- Job: one each side of a camera arm's base, to hold it at 0, 22.5, 45, 67.5 or 90° of forward tilt. The crew re-bolts it between dives, with the base on a hoist.
- Datum: x forward from the arm's slewing axis, y up from the deck.
- Sole plate: 15 thick, lying on the deck, front edge at x 126. Its side has M8 threads at x -70, 10 and 90, y 7.5.
- Arm base: turns on an M12 bolt at (70, 60). Its M10 locking bolt is 45 from that pivot, straight behind it at 0° of tilt.
- A stop on the base, 16 across, swings 77 from the pivot, starting 158° round from forward. It must land on this part at 93°.
- Moment: about 400 N m, shared by the two.
- Salt water. Four a year.

Five settings at one radius mean five 11 mm holes round the pivot, 22.5° apart, with 6.6 mm of metal between neighbours. Each bracket takes 200 N m, so its locking bolt bears 200 / 0.045 = 4.4 kN. On 12 mm of plate that is 37 MPa, easy for 6061-T6.

The stop shapes the outline. Its head sweeps round outside the holes, so the back edge slopes from a low tail up to the top. At 93° the head comes down on the flat top edge, which I place at y 122. It meets the edge 32 ahead of the pivot, so an arm let down gently presses there with 200 / 0.032 = 6.2 kN a side. The stop can't catch a falling arm: a drop from upright, with the moment growing to 400 N m, brings about 400 J. The hoist must hold the base whenever the locking bolts are out.

The tail runs back to x -85 to reach the rear M8 screw, and the front ends level with the sole plate. The bracket is flat, so the laser cuts the outline, and the small holes are drilled.

The model, in build123d:

```python
"""Tilt bracket. The arm base is bolted to one of five holes round the pivot."""

from math import cos, radians, sin
from types import SimpleNamespace as Sizes
from build123d import *

def polar(radius, angle):
    return radius * cos(radians(angle)), radius * sin(radians(angle))


def grid(xs, ys):
    return [(x, y) for x in xs for y in ys]


CLEAR = {3: 3.4, 4: 4.5, 5: 5.5, 6: 6.6, 8: 9, 10: 11, 12: 13.5}
SOLE = Sizes(back=-150, front=126, half=150, t=15, window=(25, 130, 110), bolts=(-70, 10, 90))
TILT_PIVOT, TILT_RADIUS, TILT_STEPS, TILT_T, TILT_SCREW = (70, 60), 45, (0, 22.5, 45, 67.5, 90), 12, 10
TILT_TOP, TILT_TAIL = (45, 122), (-35, 28)  # the ends of the bracket's slope


def outline(*corners):
    """A flat shape from (x, y) corners; a third number is the radius at that corner."""
    points = [corner[:2] for corner in corners]
    turning = sum(a[0] * b[1] - a[1] * b[0] for a, b in zip(points, points[1:] + points[:1]))
    with BuildSketch() as flat:
        Polygon(*(points if turning > 0 else points[::-1]), align=None)
        for x, y, *radius in corners:
            if radius:
                fillet(flat.vertices().sort_by_distance((x, y, 0))[0], radius[0])
    return flat.sketch


def circles(spots, d):
    """Cuts round holes in the sketch in hand."""
    with Locations(*spots):
        Circle(d / 2, mode=Mode.SUBTRACT)


TILT_HOLES = [(TILT_PIVOT[0] + x, TILT_PIVOT[1] + y) for x, y in (polar(TILT_RADIUS, 180 - step) for step in TILT_STEPS)]

tail = SOLE.bolts[0] - 15
with BuildPart() as bracket:
    with BuildSketch():
        add(outline((tail, 0), (SOLE.front, 0), (SOLE.front, TILT_TOP[1], 12), (*TILT_TOP, 20), (*TILT_TAIL, 20), (tail, TILT_TAIL[1], 4)))
        circles([TILT_PIVOT], CLEAR[12])
        circles(TILT_HOLES, CLEAR[TILT_SCREW])
        circles(grid(SOLE.bolts, [SOLE.t / 2]), CLEAR[8])
    extrude(amount=TILT_T)

result = bracket.part
```
